- A level carrying wire in the welded guards beside a generator's fan. Close upright wires, 2.5 mm thick, are resistance-welded across it and keep fingers out.
- One part should serve both of these places, measured along its length from the first crossing.
- Three stand out from a guard's edge: a 4 mm frame rod at 0, then eight uprights at 12 to 96 mm. Only the rod supports them.
- Two lie high on the side guards: seven uprights at 0 to 72 mm. The front end also rests on the fan shroud, whose edge is 5 mm before the first upright.
- Load: a push of 30 N, assumed, at the free edge of the three, shared between them.
- Rain, dust, and shaking at 25 and 50 Hz.
- Five a set, 1,500 a year.

The three wires that stand out from the frame set the thickness. Each takes 10 N at 96 mm from the rod. In 4 mm wire that gives 10 x 96 / (π x 4³ / 32) = 153 MPa, below the 235 MPa at which S235 yields. The 2.5 mm wire of the uprights would see 626 MPa and stay bent.

Mild steel wire comes in coils and welds well at crossings. It is straightened and cut, and the ends get a 0.3 mm chamfer. Powder coat follows once the guard is welded.

One length of 105 mm serves all five places. In the standing-out group it starts 4 mm before the rod's middle and ends 5 mm past the last upright, so every weld has wire on both sides. On the side guards it ends 6 mm past the seventh upright. The other end reaches 27 mm ahead of the first, so most of that rests on the shroud and backs the guard against a push.

The model, in build123d:

```python
"""Short wire, drawn along Z from its end: the first crossing is at z = 4 where it stands out, and at z = 27 on a side guard."""

from functools import cache
from build123d import *

GUARD_ROD = 4
WIRE_CHAMFER = 0.3
SHORT_WIRE = 105
ADD = Mode.ADD
X, Y, Z = Vector(1, 0, 0), Vector(0, 1, 0), Vector(0, 0, 1)


def across(axis, at):
    return {"X": Plane.YZ.offset(at), "Y": Plane.XZ.offset(-at), "Z": Plane.XY.offset(at)}[axis]


def way_of(axis):
    return {"X": X, "Y": Y, "Z": Z}[axis]


def disc(d, at=(0, 0)):
    return Face(Wire.make_circle(d / 2, Plane.XY.shift_origin(at)))


def prism(axis, start, end, sections, mode=ADD, draft=0):
    """Extrudes sections along an axis; with draft they narrow towards the end."""
    sections = sections if isinstance(sections, list) else sections.faces()
    sketch = [across(axis, start) * s for s in sections]
    way = way_of(axis) * (1 if end > start else -1)
    extrude([s if s.normal_at().dot(way) > 0 else -s for s in sketch], abs(end - start), way, taper=draft, mode=mode)


def boss(axis, start, end, d, *centres, mode=ADD):
    prism(axis, start, end, [disc(d, c) for c in centres or [(0, 0)]], mode)


@cache
def straight_wire(d, length):
    with BuildPart() as part:
        boss("Z", 0, length, d)
        chamfer(part.edges().filter_by(GeomType.CIRCLE), WIRE_CHAMFER)
    return part.part


result = straight_wire(GUARD_ROD, SHORT_WIRE)
```
